Wanted: the upper half of a small toy gearbox, 200,000 a year. Datum: the upright shaft's axis, and z = 0 at the joint with the base, which is the motor's axis. In mm:

- Base rim, inside corners: (-29.6, -8), (-22, -20.5), (-15, -25.5), (-3, -25.5), (3.8, -18), (9.3, -3), (9.3, 4), (-2, 16), (-29.6, 14.6).
- Motor along x at y 4, from x -30.6 to -55.6: 20.1 round, flats 15.1 apart, 1.9 mN m at stall. It must not turn. On its axis a 6.1 round boss stands out up to 1.6 at each end, and its shaft, with a pinion 6.2 across, reaches x -21.6. Two terminals stand out 3 at the far end, 6.6 to each side of the axis.
- Shaft, 2 thick, 392 rpm, top at z 5.3. Its gear ends at z -4.6. A press tool must reach the shaft's top later.
- Fixed 2 mm pins to z 2.1 at (-8.4, 6.3) and (-19.1, 4); their gears end at z -4.6 and -2.4.
- Crank at (-9, -12): top at z -8.2, with a 6.4 bore.
- Base screw holes (6.6, 12.2), (-44, -9.6); 2 mm dowels (-19, -26.3), (-12, 18.6).

Everything here has to line up with the base, so I want one moulding that holds all the upper ends. ABS will do, since the only fast wheels turn on fixed steel pins and the shaft makes just 392 rpm in a greased bore.

Walls are 1 mm. The ceiling is at z 3.7 over the gears and steps up to 7.55 over the motor, where it presses on the upper flat and keeps the can from turning. An opening there gives the motor air.

Bosses come down to 0.15 mm above the shaft's gear and the two on the pins, and limit their lift. The pins end in blind bores. The shaft's bore goes right through, and the shaft stands 0.6 mm out of the top, so the press tool loads steel and not the lid.

The crank lies deep, so a long post with a 6.2 mm spigot reaches into its bore. I core the post from above to walls of about 1.3 mm to avoid sinks. Two dowels locate the lid and two screws hold it.

The part in CadQuery (millimetres):

```python
"""Gearbox lid, drawn where it sits in the toy: the brief's datum is at x 150, y 0, z 42.3 here."""

import math
import cadquery as cq

WALL = 1
LUG = 1.8
CORNER_R, ROOT_R = WALL / 2, 0.3  # inside corners: between walls, and at the roots of ribs and bosses
CLEAR_D = 2.4
BOSS_D = 4.4
SEAM_Z = 28.5
BORE_D = 2.15
LEAD_IN = 0.3  # chamfer of bores, pins and pegs
CAGE_X = 150
DECK_Z = SEAM_Z + WALL  # the deck that the gearbox's base stands on
MODULE = 0.5
SHIFT = 0.3
PINION_N = 10
CROWN_N = 26
SMALL_N = 12
SECOND_N = 32
OUTPUT_N = 30
CRANK_N = 48


def beside(point, teeth, angle):
    """The centre of a gear that meshes with one at point; teeth is their sum."""
    return point[0] + MODULE * teeth / 2 * math.cos(math.radians(angle)), point[1] + MODULE * teeth / 2 * math.sin(math.radians(angle))


CRANK_WAY, SECOND_WAY, CROWN_WAY = 233, 143, 192
OUTPUT_AT = (CAGE_X, 0)
CRANK_AT = beside(OUTPUT_AT, SMALL_N + CRANK_N, CRANK_WAY)
SECOND_AT = beside(OUTPUT_AT, SMALL_N + OUTPUT_N, SECOND_WAY)
CROWN_AT = beside(SECOND_AT, SMALL_N + SECOND_N, CROWN_WAY)
GEARBOX_WALL = 1
GEAR_FLOOR_Z = DECK_Z + GEARBOX_WALL
GEAR_Z = [GEAR_FLOOR_Z + dz for dz in (0.1, 3, 5.3, 7.4)]  # undersides of the four wheels
GEAR_W = 1.9
CROWN_DISC = 1
PINION_LIFT = PINION_N / 2 + SHIFT + 1.5  # modules from a crown's disc to its pinion's axis
MOTOR_X, MOTOR_Y, MOTOR_Z = CROWN_AT[0] - MODULE * CROWN_N / 2 - 5, CROWN_AT[1], GEAR_Z[3] + CROWN_DISC + MODULE * PINION_LIFT
MOTOR_D = 20.1
MOTOR_FLATS = 15.1
MOTOR_L = 25
MOTOR_BOSS_D = 6.1
MOTOR_TABS = (-0.33 * MOTOR_D, 0.33 * MOTOR_D)
GEARBOX_PLAN = [(MOTOR_X + GEARBOX_WALL, -8), (128, -20.5), (135, -25.5), (147, -25.5), (153.8, -18), (159.3, -3), (159.3, 4), (148, 16),
                (MOTOR_X + GEARBOX_WALL, 14.6)]  # inside
MOTOR_PLAN = [(MOTOR_X + x, MOTOR_Y + side * (MOTOR_D / 2 + 0.15))
              for x, side in ((-MOTOR_L - 0.1, -1), (0.05, -1), (0.05, 1), (-MOTOR_L - 0.1, 1))]
LID_Z = MOTOR_Z + 3.7  # the lid's ceiling
LID_SCREWS = [(156.6, 12.2), (106, -9.6)]
LID_DOWELS = [(131, -26.3), (138, 18.6)]
DOWEL_D = 2
JOURNAL_D = 9


def cone(x, y, z0, z1, d, draft=0.6):
    """A round post or hole of diameter d at z0 that narrows toward z1, or widens if draft is negative."""
    height, way = abs(z1 - z0), cq.Vector(0, 0, 1 if z1 > z0 else -1)
    if not draft:
        return cq.Solid.makeCylinder(d / 2, height, cq.Vector(x, y, z0), way)
    tip = d - 2 * height * math.tan(math.radians(draft))
    return cq.Solid.makeCone(d / 2, tip / 2, height, cq.Vector(x, y, z0), way)


def bore(x, y, z0, z1, d, draft=0.0, lead=LEAD_IN):
    """A hole that is entered at z0 from below, through a chamfer."""
    entry = cq.Solid.makeCone(d / 2 + lead, d / 2 - 0.1, lead + 0.1, cq.Vector(x, y, z0), cq.Vector(0, 0, 1))
    return cone(x, y, z0, z1, d, draft).fuse(entry)


def inside_corners(body, least=45):
    """The edges at which a body's faces turn inward by more than least degrees."""
    solid = body.solids().val()

    def is_corner(edge):
        sides = edge.ancestors(solid, "Face").Faces()
        if len(sides) != 2:
            return False
        middle = edge.positionAt(0.5)
        a, b = [side.normalAt(middle) for side in sides]
        return math.degrees(a.getAngle(b)) > least and solid.isInside(middle + (a - b) * 0.01)

    return body.edges().filter(is_corner)


def room(plan, ceiling, grow=0):
    """The room over a plan, from the motor's axis up to its ceiling, or the block that is larger by grow."""
    sketch = cq.Workplane("XY", origin=(0, 0, MOTOR_Z)).polyline(plan).close()
    if grow:
        sketch = sketch.offset2D(grow, "intersection")
    return sketch.extrude(ceiling + grow - MOTOR_Z, taper=0.6)


def nearest(x, y):
    """The point of the rooms' outlines that is nearest to x, y."""
    points = []
    for plan in (GEARBOX_PLAN, MOTOR_PLAN):
        for (ax, ay), (bx, by) in zip(plan, plan[1:] + plan[:1]):
            dx, dy = bx - ax, by - ay
            t = min(1, max(0, ((x - ax) * dx + (y - ay) * dy) / (dx * dx + dy * dy)))
            points.append((ax + t * dx, ay + t * dy))
    return min(points, key=lambda p: math.hypot(p[0] - x, p[1] - y))


def ear(x, y):
    """A lug from the gearbox's wall to a screw, from the joint up."""
    near = nearest(x, y)
    reach, r = math.hypot(x - near[0], y - near[1]), BOSS_D / 2
    plane = cq.Plane(origin=(*near, MOTOR_Z), xDir=(x - near[0], y - near[1], 0), normal=(0, 0, 1))
    return (
        cq.Workplane(plane)
        .moveTo(0.3 * r, r)
        .lineTo(0.3 * r, -r)
        .lineTo(reach, -r)
        .threePointArc((reach + r, 0), (reach, r))
        .close()
        .extrude(LUG, taper=0.6)
    )


# walls and rooms
rooms = [(GEARBOX_PLAN, LID_Z), (MOTOR_PLAN, MOTOR_Z + MOTOR_FLATS / 2)]
lid = room(*rooms[0], GEARBOX_WALL).union(room(*rooms[1], GEARBOX_WALL))
for plan, ceiling in rooms:
    lid = lid.cut(room(plan, ceiling).edges("not <Z").fillet(CORNER_R))

# notches for the motor's two bosses and its terminals
for x, length in ((MOTOR_X - 1, 4), (MOTOR_X - MOTOR_L + 1, -4)):
    lid = lid.cut(cq.Workplane("YZ", origin=(x, MOTOR_Y, MOTOR_Z)).circle((MOTOR_BOSS_D + 0.1) / 2).extrude(length))
for y in MOTOR_TABS:
    lid = lid.cut(cq.Workplane("XY", origin=(MOTOR_X - MOTOR_L - 1, MOTOR_Y + y, MOTOR_Z)).box(4, 2.8, 3.2))
lid = lid.cut(
    cq.Workplane("XY", origin=(MOTOR_X - 10.5, MOTOR_Y, MOTOR_Z)).box(9, 14, 15, centered=(True, True, False))
)  # air for the motor

# lugs, feet and the crank's journal
for x, y in LID_SCREWS + LID_DOWELS:
    lid = lid.union(ear(x, y))
feet = [(OUTPUT_AT, GEAR_Z[2] + GEAR_W + 0.15), (SECOND_AT, GEAR_Z[2] + GEAR_W + 0.15), (CROWN_AT, GEAR_Z[3] + 2.15)]
for at, z in feet:
    lid = lid.union(cone(*at, LID_Z + 0.1, z, BOSS_D))
spigot = cq.Workplane(obj=cone(*CRANK_AT, GEAR_Z[1] + 0.8, GEAR_Z[1] - 2, JOURNAL_D - 2.8)).edges("<Z").chamfer(LEAD_IN)
lid = lid.union(cone(*CRANK_AT, LID_Z + 0.1, GEAR_Z[1] + 0.75, JOURNAL_D - 0.6)).union(spigot)
lid = inside_corners(lid).fillet(ROOT_R)

holes = [bore(*OUTPUT_AT, feet[0][1], LID_Z + GEARBOX_WALL, BORE_D, -0.6, 0.4)]  # open above, for the press tool
holes += [bore(*at, z, LID_Z - 0.4, BORE_D + 0.03, 0.6, 0.4) for at, z in feet[1:]]
holes += [cone(x, y, MOTOR_Z, MOTOR_Z + LUG, CLEAR_D, 0) for x, y in LID_SCREWS]
holes += [bore(x, y, MOTOR_Z, MOTOR_Z + LUG, DOWEL_D + 0.1) for x, y in LID_DOWELS]
holes += [cone(*CRANK_AT, LID_Z + GEARBOX_WALL, GEAR_Z[1] + 2, JOURNAL_D - 3.2, 0.8),
          cone(*CRANK_AT, GEAR_Z[1] + 2.1, GEAR_Z[1] - 0.8, 3.6, 1)]
for hole in holes:
    lid = lid.cut(hole)

result = lid
```
